This sheet makes up the toothed cores of a hybrid stepper's rotor, 124 to a motor and 1,240,000 a year. The cores total 62 mm in length and pass 9 N m to the shaft.

The shaft's seat is 26 mm, with one groove 4 mm wide and 1.7 mm deep. The stator's bore is 62.3 mm, its teeth are pitched for 7.2 degrees, and the air gap is to be 0.15 mm. Ring magnets of 56 mm lie between the cores. Half the cores become north poles and half south, and the teeth of the two kinds must stand half a pitch apart.

The teeth are ground on the built rotor. Making the stator's sheets leaves a disc of just this size from the middle of each. Keep tooling cost down.

A pitch of 7.2° means 50 teeth. On a 62 mm rotor each tooth is 1.56 mm wide, 0.4 of the pitch, and the gaps are 1.8 mm deep.

Two kinds of core would seem to need two stampings, but one will do. The tab that enters the shaft's groove lies a quarter pitch off a tooth. Turn the sheet over and its teeth move by half a pitch, 3.6°. North and south cores differ only in which face is up.

The sheet is 0.5 mm M400-50A, blanked from the middle of the stator sheet in the same progressive die, so it costs no strip of its own.

The bore is 26.04 mm, which leaves room for the bond. The tab is 3.96 mm wide and 1.5 mm high, clear of the groove's floor. Even without the bond, 9 N m at the tabs' mean radius of 12.2 mm is 738 N, or 6 N a tab.

The part in CadQuery (millimetres):

```python
"""Rotor lamination."""

import math
import cadquery as cq

SHEET_T = 0.5
ROTOR_D = 62
TEETH, TOOTH_SHARE, ROTOR_TOOTH_H = 50, 0.4, 1.8
GLUE_PLAY = 0.04
TAB_W, TAB_H, TAB_R = 4, 1.5, 0.3
SEAT_D = 26
TOOTH_W = TOOTH_SHARE * math.pi * ROTOR_D / TEETH
TOOTH_PITCH = 360 / TEETH


def rotor_gaps():
    """The tab, at +y, lies a quarter pitch off a tooth: a sheet that is turned over shifts by half a pitch."""
    return (
        cq.Workplane("XY")
        .polarArray(ROTOR_D / 2, 90 + 0.25 * TOOTH_PITCH, 360, TEETH)
        .slot2D(2 * ROTOR_TOOTH_H, math.pi * ROTOR_D / TEETH - TOOTH_W)
        .extrude(SHEET_T)
    )


tab = (
    cq.Workplane("XY", origin=(0, SEAT_D / 2, 0))
    .rect(TAB_W - GLUE_PLAY, 2 * TAB_H)
    .extrude(SHEET_T)
    .edges("|Z")
    .fillet(TAB_R)
)

lamination = (
    cq.Workplane("XY")
    .circle(ROTOR_D / 2)
    .circle((SEAT_D + GLUE_PLAY) / 2)
    .extrude(SHEET_T)
    .cut(rotor_gaps())
    .union(tab)
)

result = lamination
```
